A nut is wanted that draws a radiator tailpiece into a valve outlet. Datum: the valve's outlet face; outwards is towards the radiator.

- Outlet: G 3/4 male, 26.28 mm outside, running about 7.7 mm inwards from the datum. The barrel behind it is 20.5 mm.
- Tailpiece: a collar, 23.6 mm across, whose back face is 3.5 mm outside the datum when tight. Behind it comes a 20 mm shank, then a thread of up to 21.3 mm over which the nut has to pass.

Fitters tighten it to 20 N m with an open spanner, which gives about 3.8 kN; 10 bar of water adds only some 300 N of pull. The body and water reach 110 °C. The nut is in view beside a nickel-plated valve and gets undone whenever the radiator comes off. Make it for 300,000 a year.

At this volume a forged cup saves most of the boring, so the nut is brass CW617N, forged along its axis, bored and threaded in one chucking, then nickel plated to match the valve.

The lip's bore is 21.5 mm, 0.1 mm a side over the 21.3 mm thread. That leaves 61 mm² on the collar, or 63 MPa at 3.8 kN. The lip is 3 mm thick.

The nut is 13.5 mm long and reaches 7 mm over the outlet. The thread only clamps, so that is enough.

Flats of 30 mm leave 1.8 mm of wall over the thread at the open end. They taper by about 1° towards the lip so that the forging leaves its die. A round collar, 28 mm across, closes the radiator end. The hexagon's corners are rounded off at 33.4 mm and chamfered at the open end.

The part in FreeCAD (millimetres):

```python
"""Union nut, from its radiator end at Z = 0; +Z points towards the valve, whose outlet face lies at Z = 6.5 when tight."""

import math
import FreeCAD as App
import Part
from FreeCAD import Vector

PIPE_PITCH, PIPE_FLANKS, PIPE_DEPTH, PIPE_TIP = 1.814, 55, 1.16, 0.3  # 14 threads an inch, ISO 7 and ISO 228
UNION_D = 26.441
UNION_MINOR = 24.12
STOCK, DRAFT = 1, 3  # on the forgings
OUTLET_START = -1.3
NUT_L, NUT_AF, NUT_CORNERS, NUT_COLLAR_D, NUT_COLLAR_L, NUT_ROUND = 13.5, 30, 33.4, 28, 3.8, 1.5
LIP_D = 21.5
LIP_T, NUT_TURNS, NUT_SPARE = 3, 5, 120  # the thread runs on by so many degrees when the tailpiece is home
FLANGE_T = 2.5
NOSE_GAP = 1
NUT_START = LIP_T + FLANGE_T + NOSE_GAP + OUTLET_START + (180 - NUT_SPARE) / 360 * PIPE_PITCH  # the nut's groove meets the outlet's crest

ORIGIN, AXIS = Vector(0, 0, 0), Vector(0, 0, 1)


def slope(angle):
    return math.tan(math.radians(angle))


def section(points):
    """Half section through (diameter, level) or (diameter, level, corner radius) points, to revolve about Z."""
    corners = [Vector(d / 2, 0, level) for d, level, *_ in points]
    count = len(corners)
    joints = []  # where the outline enters a corner, its middle, and where it leaves
    for i, corner in enumerate(corners):
        if len(points[i]) < 3:
            joints.append((corner, corner, corner))
            continue
        radius = points[i][2]
        back = (corners[i - 1] - corner).normalize()
        ahead = (corners[(i + 1) % count] - corner).normalize()
        half = back.getAngle(ahead) / 2
        trim = radius / math.tan(half)
        middle = (back + ahead).normalize() * (radius / math.sin(half) - radius)
        joints.append((corner + back * trim, corner + middle, corner + ahead * trim))
    edges = []
    for i, (enter, middle, leave) in enumerate(joints):
        if len(points[i]) == 3:
            edges.append(Part.Arc(enter, middle, leave).toShape())
        edges.append(Part.LineSegment(leave, joints[(i + 1) % count][0]).toShape())
    return Part.Face(Part.Wire(edges))


NUT_OUTSIDE = [(NUT_AF - 0.8, NUT_L), (NUT_CORNERS + 1, NUT_L - 1.3)]
NUT_INSIDE = [(UNION_D + 0.4, NUT_L), (UNION_MINOR, NUT_L - 1.3), (UNION_MINOR, LIP_T), (LIP_D + 0.4, LIP_T), (LIP_D, LIP_T - 0.2), (LIP_D, -STOCK)]


def outside(points):
    """The ring of stock that is turned off round an outline."""
    return [*points, (50, points[-1][1]), (50, points[0][1])]


def inside(points):
    """The core that an outline encloses, in to the axis."""
    return [(0, points[0][1]), *points, (0, points[-1][1])]


def helix(root_d, start, turns):
    """The groove of a right-hand thread in a nut about Z, a solid for each turn."""
    rise = PIPE_DEPTH + 0.1
    half, top_d = PIPE_TIP / 2 + rise * slope(PIPE_FLANKS / 2), root_d - 2 * rise
    grooves = []
    for k in range(turns):
        z = start + k * PIPE_PITCH
        groove = section([(root_d, z - PIPE_TIP / 2), (top_d, z - half), (top_d, z + half), (root_d, z + PIPE_TIP / 2)])
        path = Part.makeHelix(PIPE_PITCH, PIPE_PITCH, root_d / 2)
        path.translate(Vector(0, 0, z))
        grooves.append(Part.Wire(path).makePipeShell([groove.OuterWire], True, True))
    return grooves


def hexagon(across_flats, level):
    """The corners of a hexagon, the first on +X."""
    radius = across_flats / 2 / math.cos(math.radians(30))
    return [Vector(radius * math.cos(math.radians(a)), radius * math.sin(math.radians(a)), level) for a in range(0, 360, 60)]


def nut_forging():
    """A cup, parted at its open end."""
    top = NUT_L + STOCK
    cup = section([(0, 0.6), (LIP_D - 0.6, 0.6), (LIP_D + 1, 0), (NUT_COLLAR_D - 2 * NUT_COLLAR_L * slope(DRAFT), 0, NUT_ROUND),
                   (NUT_COLLAR_D, NUT_COLLAR_L, 1), (NUT_CORNERS - 0.2, NUT_COLLAR_L + 1.5, 1), (NUT_CORNERS + 0.2, top),
                   (UNION_MINOR - 2 * STOCK, top), (LIP_D - STOCK, LIP_T + STOCK, 2), (0, LIP_T + STOCK)]).revolve(ORIGIN, AXIS, 360)
    cup.rotate(ORIGIN, AXIS, 30)  # the seam falls on a flat, clear of the corners
    flats = Part.makeLoft([
        Part.makePolygon(hexagon(NUT_AF - 2 * top * slope(1.1), 0), True),
        Part.makePolygon(hexagon(NUT_AF, top), True),
    ], True)
    return cup.common(flats)


nut = nut_forging().cut(Part.makeCylinder(NUT_CORNERS, 2 * STOCK, Vector(0, 0, NUT_L)))
for outline in (outside(NUT_OUTSIDE), inside(NUT_INSIDE)):
    nut = nut.cut(section(outline).revolve(ORIGIN, AXIS, 360))
for turn in helix(UNION_D, NUT_START, NUT_TURNS):  # G 3/4
    nut = nut.cut(turn)

result = nut
Part.show(result)
```
